In the left ear of a cat-faced serving robot a crescent should glow and respond to a stroking hand. The ear's window is 53 mm long, about 6 mm high in the middle and 2.4 at its ends, and widens outward by 1 degree a side; the ear's curved surface around it must continue without a step. Behind it, a 10 × 3.5 mm LED board with a touch electrode faces outward, tilted up by about 17 degrees. The light is put in from outside, with no room for screws. It is wiped daily, and hands push on it. Plan for 8,000 a year.

A thin lens over the window would leave an air gap between the finger and the electrode, and would show the LED as a bright dot. A solid guide fills the window, spreads the light along the crescent and brings the touch surface close to the board.

It is moulded in PC, which passes light and is tough enough for pushing hands. The outside follows the ear's curve. The back is one flat plane, tilted like the LED board, so the board can be glued straight onto it.

The sides follow the window's 1 degree taper with a gap of 0.1 mm. The guide therefore goes in from outside, and the same taper lets it leave the mould. The taper does not stop it from being pushed in: it would wedge only after 0.1 / tan 1° = 5.7 mm, and the guide is at most about 4.6 mm deep and the ear's wall 3 mm. Glue alone holds it, since there is no room for screws. The gap must be filled all round: about 120 mm of edge in a 3 mm wall gives 360 mm², so a push of 100 N puts about 0.3 MPa on the glue, where a structural adhesive for PC and ABS bears several. A jig must hold the guide flush with the ear until the glue has set. The gate is at the rear tip, where the crescent is narrow and a mark shows least.

CAD program (build123d, mm):

```python
"""Left ear light."""

import functools
import math
from bisect import bisect
from itertools import accumulate
from build123d import *

X = Vector(1, 0, 0)
Y = Vector(0, 1, 0)
DRAFT = 1
BODY_R = 267
NECK_Z = 1000
FACE_Y, FACE_Z, FACE_TILT = -218, 1155, 40
SIN, COS = math.sin(math.radians(FACE_TILT)), math.cos(math.radians(FACE_TILT))
HEAD = Plane((0, FACE_Y, FACE_Z), X, (0, -COS, SIN)).location
LEVEL = HEAD.inverse()
CHIN_Y, CHIN_R, CROWN_Z, TAIL_Y, CANOPY_Z = -277, 460, 1264, 178, 1236
EAR_X, EAR_Y, EAR_Z = 137, -97, 1302  # where the ear's three slopes would meet
BAND_FOOT = [(-225, 985), (-223, NECK_Z), (-216, 1040), (-202, 1086), (-181, 1130), (-159, 1165), (-132, 1194), (-102, 1216), (-64, 1231), (-20, 1236), (40, 1236), (120, CANOPY_Z), (220, CANOPY_Z)]  # y, z
FAN_Y, FAN_Z, FAN_STEP = -20, 990, 4.3  # the head's sections fan out from here
EAR_LIGHT = [(-115, 1267), (-91, 1282), (-62, 1268), (-91, 1276)]  # y, z: tip, crown, tip, hollow


def tan(degrees):
    return math.tan(math.radians(degrees))


def drafted(shape, z0, z1, draft=DRAFT, plane=Plane.XY):
    """shape(inset) at z0, narrowing to z1."""
    ends = [(plane.location * Location((0, 0, z)) * shape(i)).outer_wire() for z, i in ((z0, 0), (z1, abs(z1 - z0) * tan(draft)))]
    return Solid.make_loft(ends, ruled=True)


def keep(solid, point, normal):
    """What lies on the side of the plane that the normal points to."""
    return solid.split(Plane(tuple(point), z_dir=normal), Keep.TOP)


def mirrored(rows):
    """Points (x, z) of the right half, up to the middle, and on down the left."""
    return [*rows, *((-x, z) for x, z in rows[::-1] if x)]


def blend(a, b, k):
    """The edge between two faces, rounded over about k."""
    return max(a, b) + max(1 - abs(a - b) / k, 0) ** 3 * k / 6


def ease(v, a, b):
    t = min(max((v - a) / (b - a), 0), 1)
    return t * t * (3 - 2 * t)


def head_form(x, y, z):
    """How far a point lies outside the head: chin, face, crown, ears, tail and flanks, blended."""
    x, u, w = abs(x), (y - FACE_Y) * SIN + (z - FACE_Z) * COS, (z - FACE_Z) * SIN - (y - FACE_Y) * COS
    jowl = ease(z, NECK_Z, 1095)
    r = 1 / ((1 - jowl) / BODY_R + jowl / CHIN_R)
    chin = math.hypot(x, y + BODY_R - jowl * (CHIN_Y + BODY_R) - r) - r
    face = w + 1 + max(u - 110, 0) ** 2 / 1100
    crown = z - CROWN_Z + (y + 30) ** 2 / 2400 + x * x / 6600
    ear = blend((z - EAR_Z + 0.58 * (EAR_X - x)) * 0.87, (z - EAR_Z + 0.62 * (y - EAR_Y)) * 0.85, 24)
    top = blend(face, -blend(-crown, -ear, 18), 40 - 20 * ease(x, 70, 130))
    tail = (z - CANOPY_Z) * 0.81 + (y - TAIL_Y + x * x / 440 + (x / 52) ** 4) * 0.58
    cheek = blend(x - 160 + 0.12 * (w + 45) - 0.09 * (u + 30), (x - 149 + 0.26 * (w + 8)) * 0.97, 12)
    cheek = blend(cheek, x - 154 + 0.03 * (w + 60) - 0.095 * (u + 50), 10)
    flank = blend(cheek, (x - 157 + max(y + 110, 0) ** 2 / 2300 + 0.3 * (z - CANOPY_Z)) * 0.96, 12)
    return blend(blend(blend(top, chin, 10), tail, 12), flank, 14 + 22 * ease(z, NECK_Z, 1050) * ease(w, -8, -35) * ease(y, -150, -200))


def station(y, z):
    """Where a point lies along the head (degrees round the fan, then on along the canopy), and how far out."""
    if y > FAN_Y:
        return 90 + (y - FAN_Y) / FAN_STEP, z - FAN_Z
    return math.degrees(math.atan2(z - FAN_Z, FAN_Y - y)), math.hypot(y - FAN_Y, z - FAN_Z)


def spot(s, out):
    a = math.radians(min(s, 90))
    return FAN_Y - out * math.cos(a) + max(s - 90, 0) * FAN_STEP, FAN_Z + out * math.sin(a)


def side_line(points):
    """How far out a line of the side view lies at each station."""
    curve = Edge.make_spline([Vector(p) for p in points])
    ss, outs = zip(*(station(p.X, p.Y) for p in curve.positions([k / 500 for k in range(501)])))

    def out(s):
        k = min(max(bisect(ss, s), 1), len(ss) - 1)
        return outs[k - 1] + (outs[k] - outs[k - 1]) * (s - ss[k - 1]) / (ss[k] - ss[k - 1])
    return out


band_foot = side_line(BAND_FOOT)


def section(form, inset, s, base, way, count):
    """Points on the form's outline at station s, from one side of the base line to the other, closer where it turns."""
    def gap(x, h):
        p = (x, *spot(s, base + way * h))
        f = form(*p)
        return f + inset * math.hypot(*(form(*(v + 0.1 * (i == k) for i, v in enumerate(p))) - f for k in range(3))) / 0.1 if inset else f

    def reach(a, b):
        lo, hi = 0, 1.4
        for _ in range(15):
            lo, hi = ((lo + hi) / 2, hi) if gap(a * (lo + hi) / 2, b * (lo + hi) / 2) < 0 else (lo, (lo + hi) / 2)
        return a * lo, b * lo

    wide, high = reach(150, 0)[0], reach(0, 100)[1]
    fine = [reach(wide * math.cos(a), high * 1.5 * math.sin(a)) for a in (k * math.pi / 120 for k in range(61))]
    run = [0, *accumulate(math.dist(p, q) * (1 + 3 * ease(p[0] / wide, 0.6, 0.85)) for p, q in zip(fine, fine[1:]))]
    half = []
    for k in range(count):
        i = bisect(run, goal := run[-1] * k / count) - 1
        t = (goal - run[i]) / (run[i + 1] - run[i])
        half.append(reach(*(p + (q - p) * t for p, q in zip(fine[i], fine[i + 1]))))
    return [Vector(x, *spot(s, base + way * h)) for x, h in mirrored([*half, (0, high)])]


def lofted(sections):
    wires = [Wire([Edge.make_spline(p, parameters=list(range(len(p)))), Edge.make_line(p[-1], p[0])]) for p in sections]
    return Solid.make_loft(wires).moved(LEVEL)


@functools.cache
def head_body(inset=0):
    stations = [-1 - inset / 3 + (139 + inset / 3) * k / 90 for k in range(91)]
    base = lambda s: band_foot(s) - 8 - 2 * inset - 12 * ease(s, 120, 140)
    return lofted([section(head_form, inset, s, base(s), 1, 26) for s in stations])


EAR_FLANK = Plane((140, EAR_Y, 1276), Y, (1, 0, 0.3))  # back of the ear's light guide


def ear_plug(grow, depth=0):
    """The crescent of the left ear's light, from depth behind its back outward."""
    (y0, z0), (y1, z1), (y2, z2), (y3, z3) = EAR_LIGHT

    def crescent(inset):
        g = grow - inset
        top = [(y0 - g, z0 + 2.4 + g), (y1, z1 + g), (y2 + g, z2 + 2.4 + g)]
        foot = [(y2 + g, z2 - 1.6 * g), (y3, z3 - g), (y0 - g, z0 - 2 * g)]
        return Face(Wire([Edge.make_three_point_arc(*top), Edge.make_line(top[2], foot[0]), Edge.make_three_point_arc(*foot), Edge.make_line(foot[2], top[0])]))

    return keep(drafted(lambda i: crescent(i - 85 * tan(DRAFT)), 225, 130, DRAFT, Plane.YZ), EAR_FLANK.origin - EAR_FLANK.z_dir * depth, EAR_FLANK.z_dir).moved(LEVEL)


side = 1

with BuildPart() as guide:
    add((ear_plug(0) & head_body()).moved(HEAD))
    if side < 0:
        mirror(about=Plane.YZ, mode=Mode.REPLACE)

result = guide.part
```
